A gas cylinder pushes on a robot's upper arm through this pin, with 30 kN at all times. The cylinder's eye is 58 mm wide and holds a two-row needle bearing, 40 mm wide, without an inner ring. The needles run directly on the pin at 48 mm diameter, over up to 107° of swing.

Measure from the arm's outer face. The arm has a 48 mm bore from 0 to 66 mm and again from 132 to 172 mm; the eye swings in the gap between, centred at 99 mm. Around the bore, the face has four M5 threads on a 75 mm circle. The pin goes in from this face, through two seals in the eye that must not be cut. Fitters must be able to grease the bearing from outside. Dusty hall, two shifts, 300 a year.

Because the needles use the pin as their inner race, its surface decides the material. 16MnCr5 is turned, case-hardened and ground: hard outside, tough in the core.

The 48 mm shank is 172 mm long and fills both bores. Bending is mild: about 0.5 kN m on 10.9 cm³, or 46 MPa. The last 6 mm taper by 2.2 mm on the radius, so that the seals' lips climb on without damage.

A head of 90 × 8 mm takes four sunk M5 screws, which keep the pin from turning or creeping out. Its centre has an M10 × 1 thread for a grease nipple. From there a 9 mm drilling runs down the pin, and a 3 mm cross hole opens 99 mm from the face, between the two rows. It points away from the push when the arm reaches forward, so grease enters where the needles are slack. As the pin goes in, this hole passes through the outer seal, and a sharp mouth could cut the lip. So the mouth has a radius of 0.5 mm, polished after grinding.

CAD program (FreeCAD, mm):

```python
"""Balancer pin."""

import math
import FreeCAD as App
import Part
from FreeCAD import Vector

UP = Vector(0, 0, 1)
FRONT = Vector(1, 0, 0)
SQUARE = (45, 135, 225, 315)


def polar(radius, angle):
    return radius * math.cos(math.radians(angle)), radius * math.sin(math.radians(angle))


LIP_LEAD = (2.2, 6)  # the taper over which a seal's lip climbs onto its land: rise and length
LUG_BEARING = (48, 62, 40)
CAP_D, CAP_T, CAP_CIRCLE = 90, 8, 75
CAP_HOLES = (5.5, 10, 5)  # diameter; counterbore: diameter and depth
BALANCER_Y = 205
ARM_LEFT = 300
LUG_FACE = ARM_LEFT + 4
LUG_PIN = (LUG_BEARING[0], 172)
PIN_INLET = (10, 8)  # grease goes down the pin, and out between the rows of needles on their idle side
PIN_WAYS = [(9, CAP_T + LUG_FACE - BALANCER_Y + 4), (3, LUG_PIN[0] / 2 + 1)]  # the cross hole's tool starts 1 outside the shank
MOUTH_R = 0.5  # on the cross hole's mouth, which passes through a seal: polished after grinding


def head(d):
    rim = Part.makeCone(d / 2 - 1, d / 2, 1, Vector(0, 0, -CAP_T))
    return rim.fuse(Part.makeCylinder(d / 2, CAP_T - 1, Vector(0, 0, 1 - CAP_T)))


def balancer_pin_blank():
    r, length = LUG_PIN[0] / 2, LUG_PIN[1]
    rise, lead = LIP_LEAD
    shank = Part.makeCylinder(r, length - lead)
    tip = Part.makeCone(r, r - rise, lead, Vector(0, 0, length - lead))
    return head(CAP_D).multiFuse([shank, tip]).removeSplitter()


def make_balancer_pin():
    mouth = Vector(LUG_PIN[0] / 2, 0, LUG_FACE - BALANCER_Y)
    pin = balancer_pin_blank().rotated(Vector(0, 0, 0), UP, 180)  # turns the surface's seam away from the mouth

    tools = []
    d, head_d, sunk = CAP_HOLES
    for angle in SQUARE:
        x, y = polar(CAP_CIRCLE / 2, angle)
        at = Vector(x, y, -CAP_T)
        tools.append(Part.makeCylinder(d / 2, CAP_T, at))
        tools.append(Part.makeCylinder(head_d / 2, sunk, at))

    for d, depth in (PIN_INLET, PIN_WAYS[0]):
        tools.append(Part.makeCylinder(d / 2, depth, Vector(0, 0, -CAP_T)))
    d, depth = PIN_WAYS[1]
    tools.append(Part.makeCylinder(d / 2, depth, Vector(0, 0, mouth.z), FRONT))

    for tool in tools:
        pin = pin.cut(tool)
    pin = pin.removeSplitter()

    edge = min(pin.Edges, key=lambda e: (e.CenterOfMass - mouth).Length)
    return pin.makeFillet(MOUTH_R, [edge])


result = make_balancer_pin()
Part.show(result)
```
